Four small belt pulleys in a robot's forearm are open at their outer ends, so that the belts can be slipped on sideways. This part goes on afterwards. It keeps the belt from running off and holds the pulley on its shaft.

- Pulley: end face 30.7 mm over its teeth, bore 8 mm, standing 0.5 mm beyond the end of the shaft. The shaft has an M3 thread in its end.
- Belt: 9 mm wide on teeth 10.5 mm wide. Its back runs at 17.05 mm radius.
- A cover lies 4.2 mm beyond the pulley's end face, and everything must stay under it, screw head included (1.65 mm high).
- The belt pushes sideways only lightly. Speed is up to 4,700 rpm.
- Number: 1,200 a year.

One flat disc does both jobs. Its diameter comes from the belt: at 36 mm it stands 0.95 mm beyond the belt's back, so the belt can't climb over the edge.

The cover decides the thickness. A disc of 1.5 mm under a 1.65 mm button head takes 3.15 of the 4.2 mm. A 3 mm disc would touch the cover.

The 3.4 mm hole clears the M3 screw. As the pulley stands 0.5 mm past the shaft, the screw pulls the disc onto the pulley's face and clamps it.

It is laser-cut from DC01 sheet and zinc-plated. At 1,200 a year a stamping tool would save little on so simple a disc, and turning would waste most of the bar.

The model, in FreeCAD:

```python
"""Wrist pulley washer."""

import FreeCAD as App
import Part
from FreeCAD import Vector

CLEARANCE = {3: 3.4, 4: 4.5, 5: 5.5, 6: 6.6, 8: 9}

diameter = 36  # on the wrist they are the second flange
thickness = 1.5
screw = 3

washer = Part.makeCylinder(diameter / 2, thickness)
hole = Part.makeCylinder(CLEARANCE[screw] / 2, thickness + 2, Vector(0, 0, -1))

result = washer.cut(hole)
Part.show(result)
```
